A 92 g toy quadcopter stands on four of these, one under each motor; 400,000 are needed a year. Measure from the motor's axis and from the ground, z = 0. The motor pod ends in a 10.4 mm ring at z 9; the 8 mm can hangs out of it to z 5.85 and its 7.2 mm brush cover to z 5.25. Two lugs on the pod, square to the lead spoke, are 1 mm wide, reach 6.15 mm from the axis and have flat tops at z 16, between guides 3.7 mm apart. The part must close the pod, hold the motor up, stop it turning under 1.45 mN·m and back it while a propeller is pressed on with about 50 N. It also covers two leads under the 3.1 mm wide spoke, whose underside runs from radius 4.4, z 10.9 through 20.4, 14.8 to 24.2, 19.6, and their window in the floor at z 20, out to radius 26.7.

The part has to snap on, grip and take landings, so I mould it in polypropylene. Two arms 3.5 mm wide pass between the guides, and a window in each catches a lug with 0.25 mm of room. Each arm springs out about 0.8 mm over a 7.5 mm length. At 1.3 mm thick that is 1.5 x 1.3 x 0.8 / 7.5² = 2.8 % strain, which polypropylene takes for a moment. Two slides in the mould form the windows.

Three small ribs stand 0.05 mm into the can, to hold it against the torque and stop the cap rattling. A 0.9 mm rib across the foot ends 0.05 mm under the brush cover and takes the pressing force. The foot steps down to a 3 mm tip on the ground. A 1 mm thick strip follows the spoke and covers the leads out to radius 26.9, and two ears keep it in line with the spoke.

CAD program (build123d, mm):

```python
"""Motor cap. Closes the pod, holds the motor up and grips its foot on three ribs against the torque, is the landing foot, and covers the leads."""

from math import cos, radians, sin
from build123d import *

THIN_WALL = 0.9
WALL = 1.0
RIB = 1.0
DRAFT = 1.0
FLOOR_Z = 20
SPOKE_PATH = [(4.4, 11.9), (19.8, 15.7), (24.2, 21.2)]
SPOKE_DEPTH = 2.0
KNEE_R = 4
LEAD_SPOKE_W = 3.1
GROOVE_W = 1.2
POD_R = 5.25
POD_BOTTOM_Z = 9
POD_TOP_Z = 22.4
MOTOR_D = 8
MOTOR_L = 16
BRUSH_CAP_D, BRUSH_CAP_H, CRUSH_RIB_D = 7.2, 0.6, 1.2
CAP_CRUSH, BACKING_L, BACKING_GAP = 0.05, 4, 0.05  # the cap's grip on the can, and its rib under the brush cap
MOTOR_TOP_Z = POD_TOP_Z - 1.15
CATCH_W = 3.5
CATCH_R = 5.35
CATCH_TOP_Z = 17.6
GUIDE_R = 6.3
LUG_W = 1.0
LUG_Z = (14.4, 16)
CATCH_PLAY = 0.25
CAP_SHOULDER_Z, CAP_STEPS, EAR_R, COVER_END_R = 3, ((1.5, 0), (2.8, 1.3)), (14.3, 18.3), 26.9
COVER_TOP_Z = FLOOR_Z - 0.05
SEAM = 0.1


def polar(centre, r, angle):
    return (centre[0] + r * cos(radians(angle)), centre[1] + r * sin(radians(angle)))


def oblong(x0, x1, y0, y1, r=0):
    with BuildSketch() as plan:
        with Locations(((x0 + x1) / 2, (y0 + y1) / 2)):
            RectangleRounded(abs(x1 - x0), abs(y1 - y0), r) if r else Rectangle(abs(x1 - x0), abs(y1 - y0))
    return plan.sketch


def figure(corners, inset=0):
    """A polygon through (u, v) or (u, v, corner radius)."""
    with BuildSketch() as plan:
        with BuildLine():
            Polyline([c[:2] for c in corners], close=True)
        make_face()
        for u, v, r in (c for c in corners if len(c) > 2 and c[2]):
            fillet(plan.vertices().sort_by_distance((u, v, 0))[0], r)
        if inset:
            offset(amount=-inset, kind=Kind.INTERSECTION, mode=Mode.REPLACE)
    return plan.sketch


def prism(plan, wide, narrow, draft=DRAFT, on=Plane.XY):
    """A plan drawn along the plane's normal, drafted from its wide end to its narrow end."""
    with BuildPart() as body:
        extrude(plan, abs(narrow - wide), dir=(0, 0, 1), taper=draft)
        if (body.part.center().Z > 0) != (narrow > wide):
            mirror(about=Plane.XY, mode=Mode.REPLACE)
    return body.part.solid().moved(on.offset(wide).location)


def block(x0, x1, y0, y1, wide, narrow, draft=0, r=0):
    return prism(oblong(x0, x1, y0, y1, r), wide, narrow, draft)


def across(profile, x0, x1):
    """A side profile in (y, z), drawn from x0 to x1."""
    return prism(profile, x0, x1, 0, Plane.YZ)


def along(profile, wide_y, narrow_y, draft=0):
    """A front profile in (x, z), drawn from one y to another."""
    return prism(profile, -wide_y, -narrow_y, draft, Plane.XZ)


def turned(corners):
    """A profile in (r, z), turned about z."""
    with BuildPart() as body:
        revolve(Plane.XZ * figure(corners), Axis.Z)
    return body.part.solid()


def pair(*shapes):
    return [s for shape in shapes for s in (shape, shape.rotate(Axis.Z, 180))]


def spoke_line(shift):
    """The spokes' path in (r, z), moved square to itself."""
    a, knee, b = map(Vector, SPOKE_PATH)
    n1, n2 = ((q - p).normalized().rotate(Axis.Z, 90) for p, q in ((a, knee), (knee, b)))
    points = (a + Vector(0, shift / n1.Y), knee + (n1 + n2) * (shift / (1 + n1.dot(n2))), b + Vector(0, shift / n2.Y))
    return [(p.X, p.Y, r) for p, r in zip(points, (0, KNEE_R - shift, 0))]


def spoke_band(low, high, width):
    return along(figure([*spoke_line(low), *reversed(spoke_line(high))]), -width / 2, width / 2)


def catch_windows():
    """Each passes its lug with room to click; the ribs on the can's foot keep the cap from rattling."""
    return pair(block(-LUG_W / 2 - SEAM, LUG_W / 2 + SEAM, CATCH_R - 0.2, GUIDE_R + 1, LUG_Z[0] - 0.4, LUG_Z[1] + CATCH_PLAY))


(tip_r, _), (step_r, step_z) = CAP_STEPS
rim_r, under, floor_z = POD_R - 0.06, -SPOKE_DEPTH / 2 - 0.05, CAP_SHOULDER_Z + WALL
chute_r, ledge_r, ledge_z = rim_r + 1.4, BRUSH_CAP_D / 2 + SEAM, MOTOR_TOP_Z - MOTOR_L + BRUSH_CAP_H - SEAM
end_r, end_z, _ = spoke_line(under)[2]
with BuildPart() as cover:
    add(spoke_band(under - RIB, under, LEAD_SPOKE_W))
    add(spoke_band(under - RIB, under + 1.2, LEAD_SPOKE_W + 2 * (RIB + 0.05)) & block(*EAR_R, -5, 5, 0, FLOOR_Z))
    add(spoke_band(under, under + 3, LEAD_SPOKE_W + 0.1), mode=Mode.SUBTRACT)
    add(block(chute_r - 0.5, COVER_END_R, -5, 5, 0, COVER_TOP_Z), mode=Mode.INTERSECT)
    add(along(figure([(end_r - 0.5, end_z - 0.4), (end_r - 0.5, end_z - 1.9), (end_r + 0.7, COVER_TOP_Z - RIB), (COVER_END_R, COVER_TOP_Z - RIB),
                      (COVER_END_R, COVER_TOP_Z), (end_r + 0.3, COVER_TOP_Z)]), 0.02 - LEAD_SPOKE_W / 2, LEAD_SPOKE_W / 2 - 0.02))
with BuildPart() as cap:
    add(turned([(0, 0), (tip_r, 0, 0.7), (tip_r + 0.3, step_z), (step_r, step_z, 0.6), (step_r + 0.3, CAP_SHOULDER_Z), (rim_r - 0.2, CAP_SHOULDER_Z, 1.3),
                (rim_r, POD_BOTTOM_Z), (0, POD_BOTTOM_Z)]))
    add(along(figure([(3, CAP_SHOULDER_Z + 0.4), (chute_r - 0.1, CAP_SHOULDER_Z + 0.4, 1.8), (chute_r, spoke_line(under)[0][1] + 0.3),
                      (chute_r - RIB, spoke_line(under)[0][1] + 0.1),
                      (chute_r - RIB, POD_BOTTOM_Z), (3, POD_BOTTOM_Z)]), -LEAD_SPOKE_W / 2 + 0.02, LEAD_SPOKE_W / 2 - 0.02))
    add(cover.part)
    add(pair(block(-CATCH_W / 2, CATCH_W / 2, CATCH_R - 0.05, CATCH_R + 1.25, POD_BOTTOM_Z - 0.2, CATCH_TOP_Z, 0.6),
             across(figure([(4, CAP_SHOULDER_Z + 2), (rim_r - 0.3, CAP_SHOULDER_Z + 2), (CATCH_R + 1.25, POD_BOTTOM_Z - 2),
                            (CATCH_R + 1.25, POD_BOTTOM_Z - 0.2), (4, POD_BOTTOM_Z - 0.2)]),
                    -CATCH_W / 2, CATCH_W / 2)))
    add([turned([(0, step_z + 0.6), (step_r - 1.1, step_z + 0.6), (step_r - 0.9, floor_z), (ledge_r - 0.03, floor_z, 0.4),
                 (ledge_r, ledge_z), (rim_r - 1.1, ledge_z), (rim_r - 1, POD_BOTTOM_Z + 0.1), (0, POD_BOTTOM_Z + 0.1)]),
         block(0, chute_r - RIB, -GROOVE_W / 2, GROOVE_W / 2, POD_BOTTOM_Z + 0.1, floor_z + 0.4, 0.5), *catch_windows()], mode=Mode.SUBTRACT)
    rib = turned([(0, ledge_z - 0.2), (CRUSH_RIB_D / 3, ledge_z - 0.2), (CRUSH_RIB_D / 3, POD_BOTTOM_Z - 1.2), (0.1, POD_BOTTOM_Z - 0.4), (0, POD_BOTTOM_Z - 0.4)])
    add([rib.moved(Pos(*polar((0, 0), MOTOR_D / 2 + CRUSH_RIB_D / 3 - CAP_CRUSH, a), 0)) for a in (40, 160, 280)])
    # A rib across the foot backs the motor's brush cap while a propeller is pressed on
    add(block(-THIN_WALL / 2, THIN_WALL / 2, -BACKING_L / 2, BACKING_L / 2, step_z + 0.4, MOTOR_TOP_Z - MOTOR_L - BACKING_GAP, 0.6))

result = cap.part
```
